The job: grip a plastic air tube of 3.87 to 4.07 mm against a 55 N outward pull, and let it go when a button is pressed. The part must also push the button back.

It stands on a flat ring face, which is height zero; plus is toward the tube's entry. The usable face runs from 7.3 to 8.3 mm diameter. Inside that, a funnel drops away at 30° to the axis. Around the part is a bore of 8.42 mm, which can close to 8.35 mm in assembly. A ledge with a 6 mm hole covers it at 5.8 mm; leave 0.1 mm of end play.

The button's nose has a front edge 4.9 mm across. It rests at -0.2 mm and travels to -1.0 mm, with 30 N at most. Higher up it reaches 6.6 mm across. Damp air, 0 to 60 °C. Yearly need: 500,000.

A tube grip that must bite and still spring open calls for hard, rustproof strip: 301 stainless, 0.18 mm thick, stamped, bent, wrapped into a band and welded down one leg.

Six legs stand on the ring face and take the button's push. Between them hang six fingers 2.2 mm wide. Each has a 2.75 mm shank, a knee and a 3.3 mm tip leaning in at 36° to a 3.3 mm opening. The pull wedges the tips between tube and bore, because the knees lie only about 0.1 mm off the bore.

Finger length decides whether the part survives. Opening to 4.3 mm bends a tip by about 0.62 mm; over 6 mm the strain is 1.5 × 0.18 × 0.62 / 6² = 0.5 %, and the strip yields at 0.7 %.

A straight edge 1.4 mm wide would touch the tube only at its middle, so the edge is hollowed by 0.13 mm.

CAD program (CadQuery, mm):

```python
"""Claw. A wrapped band, butt welded down one leg: six tongues stand as legs, and six lean inward as fingers.

Heights are from the biting edges, 1.3 mm below the ring face on which the legs stand.
"""

from math import atan2, cos, hypot, radians, sin, tan
import cadquery as cq

STRIP, BEND_R, FINGERS = 0.18, 0.8, 6
CLAW_AF, CLAW_L, BAND_L, FOOT_Z = 7.5, 7, 1.1, 1.3
FINGER_FLAT, SLIT_MARGIN = 2.3, 0.05  # a finger's side of the band; from a tongue's edge to the band's bend
TIP_ANGLE, TIP_W, TIP_HOLLOW = 36, 1.4, 0.13
GRIP_D = 3.3  # the tips close to 3.45 under a pull, and open to 4.3 to release
CORNER = 180 / FINGERS
LEG_FLAT = (CLAW_AF - 2 * BEND_R) * sin(radians(CORNER)) - FINGER_FLAT * cos(radians(CORNER))
LEG_AF = (CLAW_AF - 2 * BEND_R) * cos(radians(CORNER)) + FINGER_FLAT * sin(radians(CORNER)) + 2 * BEND_R
FINGER_W, LEG_W = FINGER_FLAT - 2 * SLIT_MARGIN, LEG_FLAT - 2 * SLIT_MARGIN
ROOT_Z, ROOT_R = CLAW_L - BAND_L, 0.25
TIP_L = (CLAW_AF - GRIP_D) / 2 / sin(radians(TIP_ANGLE)) - BEND_R * tan(radians(TIP_ANGLE / 2))
KNEE_Z = TIP_L * cos(radians(TIP_ANGLE)) + BEND_R * sin(radians(TIP_ANGLE))


def claw_finger():
    """A spring shank, a knee, and a tapered tip whose hollow sheared edge bites round the tube."""
    section = cq.Workplane("XY", origin=((CLAW_AF + STRIP) / 2, 0, KNEE_Z))
    shank = section.rect(STRIP, FINGER_W).extrude(ROOT_Z - KNEE_Z)
    knee_x = -(BEND_R + STRIP / 2)
    knee = section.rect(STRIP, FINGER_W).revolve(TIP_ANGLE, (knee_x, 0, 0), (knee_x, 1, 0))
    normal = (cos(radians(TIP_ANGLE)), 0, -sin(radians(TIP_ANGLE)))
    tip = (
        cq.Workplane(cq.Plane(origin=(GRIP_D / 2, 0, 0), xDir=(0, 1, 0), normal=normal))
        .moveTo(-TIP_W / 2, -TIP_HOLLOW)
        .threePointArc((0, 0), (TIP_W / 2, -TIP_HOLLOW))
        .lineTo(FINGER_W / 2, TIP_L)
        .lineTo(-FINGER_W / 2, TIP_L)
        .close()
        .extrude(STRIP)
    )
    return shank.union(knee).union(tip)


finger = claw_finger()

core_r = hypot(CLAW_AF / 2 - BEND_R, FINGER_FLAT / 2)
half_angle = atan2(FINGER_FLAT / 2, CLAW_AF / 2 - BEND_R)
angles = [radians(2 * CORNER * i) + side * half_angle for i in range(FINGERS) for side in (-1, 1)]
core = [(core_r * cos(a), core_r * sin(a)) for a in angles]
band = cq.Workplane("XY", origin=(0, 0, ROOT_Z))
claw = (
    band.polyline(core).close().offset2D(BEND_R + STRIP).extrude(BAND_L)
    .cut(band.polyline(core).close().offset2D(BEND_R).extrude(BAND_L))
)

legs = (
    cq.Workplane("XY", origin=(0, 0, FOOT_Z))
    .polarArray((LEG_AF + STRIP) / 2, CORNER, 360, FINGERS)
    .rect(STRIP, LEG_W)
    .extrude(ROOT_Z - FOOT_Z)
)
claw = claw.union(legs)
for i in range(FINGERS):
    claw = claw.union(finger.rotate((0, 0, 0), (0, 0, 1), i * 360 / FINGERS))

underside = claw.edges().filter(lambda edge: abs(edge.Center().z - ROOT_Z) < STRIP)
claw = underside.filter(lambda edge: round(edge.Length(), 3) == STRIP).fillet(ROOT_R)

result = claw
```
